A fixed 2.00 mm steel pin carries two stacked gears in a servo, and its free end needs steadying in the aluminium lid. Design the piece that does it.

Take the floor of the lid's blind seat as datum and measure down from it. The seat is 5 H7, but its last 0.5 next to the floor is only 4.9 across. The pin's end has a 0.1 chamfer and stands 0.3 from the floor. With the gears resting at the bottom of their travel, the upper gear's end face is 2.75 from the floor. Your piece also limits how far the gears can rise, and they need 0.15 of end play.

At stall the pin pushes sideways with about 430 N. The gear's face may rub on your piece at up to 182 rpm, in grease. We need 20,000 a year.

The length follows from the stack: 2.75 less 0.15 of end play is 2.6, so no shims are needed.

Brass suits the job because a steel gear face rubs on it. The pin itself doesn't turn in the bore. Of the 2.3 mm of pin inside, the chamfers on bore and pin leave 2.0 in contact, so 430 N is 430 / (2 x 2.0) = 108 MPa, about a third of the 310 MPa at which half-hard brass rod yields.

I turn and ream it in one chucking from rod, so bore and outside are concentric. The outside is 5.03 h7, which is 0.006 to 0.030 tight in the seat. A 0.6 chamfer on the inner end clears the narrower last 0.5 of the seat, so the bush reaches the floor. The bore is 2.01, close enough to steady the pin, with a 0.2 chamfer at the mouth where the pin enters. At its tightest the press closes the bore by 0.005 where only 1 mm of aluminium stands round the seat, and by nearly 0.01 where it is thick, and 0.01 is all the play on the pin. So the bore is reamed to 2.01 again once the bush is in the lid. The seat is blind, so this takes a flat-ended reamer with a lead under 0.4, which is how far from the floor the pin's contact ends.

The part in CadQuery (millimetres):

```python
"""Centre bush. The end that faces the gears is at z = 0, and the chamfered end at the top goes against the seat's floor."""

import cadquery as cq

LEAD_IN = 0.2
CENTRE_BORE = 2.01  # for the 2.00 pin; reamed, and reamed again once the bush is in the lid
END_PLAY = 0.15
BUSH_D = 5.03
Z_BUSH_FLOOR = 39.3
BUSH_LEAD = 0.6
Z_DECK = 25.7
PINION_1_L = 3
PINION_3_L = 7.65
THRUST_H = 0.2
Z_GEAR_1 = Z_DECK + THRUST_H
CENTRE_BUSH_L = Z_BUSH_FLOOR - (Z_GEAR_1 + PINION_1_L + PINION_3_L + END_PLAY)
bore = CENTRE_BORE
length = CENTRE_BUSH_L

bush = (
    cq.Workplane("XY")
    .circle(BUSH_D / 2)
    .extrude(length)
    .faces(">Z")
    .edges()
    .chamfer(BUSH_LEAD)
    .faces(">Z")
    .workplane()
    .hole(bore)
    .faces("<Z")
    .edges(cq.selectors.RadiusNthSelector(0))
    .chamfer(LEAD_IN)
)

result = bush
```
